- Guides a ground stainless rod, 4.95 mm in diameter, that keeps the tool of an air cylinder from turning.
- Seat: a 9 H7 hole in an aluminium body, 8.3 mm deep from the front face, ending at a shoulder with a 5.8 mm hole. Nothing may stand above the front face.
- The rod enters from the front and slides 80 mm at up to 500 mm/s.
- Side load from the rod: 8.4 N.
- Greased once at assembly; -20 to +80 °C.
- The sliding rod must never draw it out, hot or cold.
- 4,000 a year.

At 8.4 N over 4.95 x 8 mm the mean pressure is only 0.2 MPa, so wear is mild and the fit decides the design. Phosphor bronze runs well on stainless steel with a little grease, and it turns cleanly from bar in one chucking.

The press alone holds the bush. With the outside at 9.023 to 9.038 mm, an H7 seat gives at least 0.008 mm of interference. Aluminium grows more than bronze, which costs about 0.003 mm at 80 °C, so 0.005 mm is left.

The bore is 5 mm, 0.05 mm over the rod. Pressing closes it by less than about 0.04 mm, so the rod stays free. A length of 8 mm leaves the bush 0.3 mm below the face. Both outer edges have 0.5 mm chamfers for pressing, and a countersink at the front mouth leads the rod in.

The part in CadQuery (millimetres):

```python
"""Guide bush."""

import cadquery as cq

LEAD = 0.5  # lead-in chamfers
GUIDE_D = 5
BUSH_D = 9
BUSH_PRESS = 0.035
BUSH_L = 8

result = (
    cq.Workplane("XY")
    .circle((BUSH_D + BUSH_PRESS) / 2)
    .extrude(BUSH_L)
    .edges("%CIRCLE")
    .chamfer(LEAD)
    .faces(">Z")
    .workplane(origin=(0, 0, BUSH_L))
    .cskHole(GUIDE_D, GUIDE_D + 2 * LEAD, 90)
)
```
